Lid for a dirty-water tank that slides sideways out of a cleaning robot. Datum: the tub's rim, its inner end and its centre line; mm.
- Tub: 253.5 x 99.6 outside, corner radius 10, walls 2. A step round the outside of the rim is 1.05 wide and 5 deep.
- A glued rubber seal needs an upright face 4.85 inside the tub's outside, down to 6 below the rim.
- Water rises to 10 above the rim.
- It passes a door 100 wide and 23 high above the rim, with upper corners of 25 radius.
- Water drips from a nozzle 106.5 from the inner end, whose tip is 21 up. The roof above is at 23.5.
- A bung for a 36 hole in a 2 mm wall, 196.5 from the inner end, serves for pouring out.
- It lifts off by hand for rinsing. 2,000 a year.

The door's round corners cost volume, so the lid follows them: steep near the rim, 5.2 mm narrower on each side at 13 mm up, 14 mm narrower at its flat top, 20 mm up. Clear ABS shows the dirt and moulds in two plates with the sprue in the middle.

Since water stands above the rim, it pushes the tub's thin walls outward, away from the seal. A skirt 0.95 mm thick and 4.8 mm deep drops into the rim's step and holds them in. Inside it a lip reaches 6 mm down and carries the seal, whose grip is all that holds the lid.

Under the nozzle a funnel narrows from 23.5 to 6 mm over 14 mm, so drips go in and little slops out. Only 1 mm separates the top from the nozzle, and a tank being drawn out tips. Two ribs, 20 mm either side of the centre line, run 0.6 mm under the roof and touch it first.

CAD program (CadQuery, mm):

```python
"""Waste lid, drawn where it sits in the robot: the tub's rim is at z = 230, its inner end at x = -76.5 and its centre line at y = -10. The tank slides out toward +x."""

import math
import cadquery as cq

DRAFT = 0.5
DOOR_Y = -10
ROOF_Z = 253.5
TANK_WALL = 2
TUB_Z0 = 91.5
TUB_TOP = 250
TUB_END = 177
WASTE_END = -76.5
WASTE_W, WASTE_RIM, WASTE_EAVES, RABBET_H, RABBET_W, RABBET_PLAY = 99.6, 230, 243, 5, 1.05, 0.1
LID_RIBS = (-20, 20)
BUNG_D = 36
WASTE_BUNG_X = 120
NOZZLE_X = 30


def tan(angle): return math.tan(math.radians(angle))


def waste_plan(z, grow=0):
    """The tub's outline at height z, grown all round."""
    x0, x1 = WASTE_END - grow, TUB_END + grow
    y0, y1 = DOOR_Y - WASTE_W / 2 - grow, DOOR_Y + WASTE_W / 2 + grow
    r = max(10 + grow, 0.5)
    return (
        cq.Workplane("XY", origin=(0, 0, z))
        .moveTo(x0 + r, y0)
        .lineTo(x1 - r, y0).tangentArcPoint((r, r))
        .lineTo(x1, y1 - r).tangentArcPoint((-r, r))
        .lineTo(x0 + r, y1).tangentArcPoint((-r, -r))
        .lineTo(x0, y0 + r).tangentArcPoint((r, -r))
        .close()
        .val()
    )


def blend(*sections):
    """Ruled loft through the tub's outline at each (z, grow)."""
    return cq.Workplane(obj=cq.Solid.makeLoft([waste_plan(z, grow) for z, grow in sections], True))


def drafted(z, depth, angle, grow=0):
    """Extrudes the tub's outline so that it narrows by the draft angle."""
    return blend((z, grow), (z + depth, grow - abs(depth) * tan(angle)))


def post(x, y, z, d, depth, draft):
    """Round post down from z; with draft it narrows on the way."""
    far = d / 2 - depth * tan(draft)
    return cq.Workplane(obj=cq.Solid.makeCone(d / 2, far, depth, cq.Vector(x, y, z), cq.Vector(0, 0, -1)))


FUNNEL_H, LID_GATE, LID_RIB_Z = 14, (58, DOOR_Y), ROOF_Z - 0.6
SEAL_Z, SEAL_INSET = WASTE_RIM - 6, 4.8  # the lip's face, from the tub's outside
SKIRT_H = RABBET_H - 0.2


def waste_dome(inset):
    """The waste lid's outside, as full as the door's round corners allow, or with an inset the room under it."""
    return blend(
        (WASTE_RIM, -1.1 * inset),
        (WASTE_EAVES - 0.6 * inset, -(5.2 + 0.85 * inset)),
        (TUB_TOP - inset, -(14 + 0.35 * inset)),
    )


def make_waste_lid():
    """Its seal holds it on. The tank is poured out at the bung; then the lid lifts off for cleaning."""
    lid = waste_dome(0).cut(waste_dome(TANK_WALL))

    # the skirt holds the tub's rim against the water and on the seal
    skirt = drafted(WASTE_RIM, -SKIRT_H, -DRAFT).cut(
        drafted(WASTE_RIM, -SKIRT_H, -DRAFT, RABBET_PLAY - RABBET_W)
    )
    lid = lid.union(skirt)

    lip = drafted(SEAL_Z, TUB_TOP - SEAL_Z, -DRAFT, -SEAL_INSET - 0.05).cut(
        drafted(SEAL_Z, TUB_TOP - SEAL_Z, DRAFT, -SEAL_INSET - 1.6)
    )
    room = waste_dome(1).union(blend((TUB_Z0, -1), (WASTE_RIM, -1)))
    lid = lid.union(lip.intersect(room))

    for y in LID_RIBS:  # they run under the roof, and keep the tank from tipping into the nozzle
        rib = (
            cq.Workplane("XZ", origin=(0, DOOR_Y + y, 0))
            .polyline([(-56, TUB_TOP - 1), (-56, TUB_TOP), (-46, LID_RIB_Z), (80, LID_RIB_Z), (90, TUB_TOP), (90, TUB_TOP - 1)])
            .close()
            .extrude(0.8, both=True)
        )
        lid = lid.union(rib)

    lid = lid.union(post(*LID_GATE, LID_RIB_Z, 4, LID_RIB_Z - TUB_TOP + 0.5, -2))  # stub of the sprue

    bung = cq.Workplane("XY", origin=(WASTE_BUNG_X, DOOR_Y, TUB_TOP)).circle(BUNG_D / 2).extrude(-TANK_WALL)
    lid = lid.cut(bung)

    # a funnel takes the nozzle's drip, and keeps the water from slopping out
    lid = lid.union(post(NOZZLE_X, DOOR_Y, TUB_TOP, 28, FUNNEL_H, 32))
    return lid.cut(post(NOZZLE_X, DOOR_Y, TUB_TOP, 23.5, FUNNEL_H, 32))


result = make_waste_lid()
```
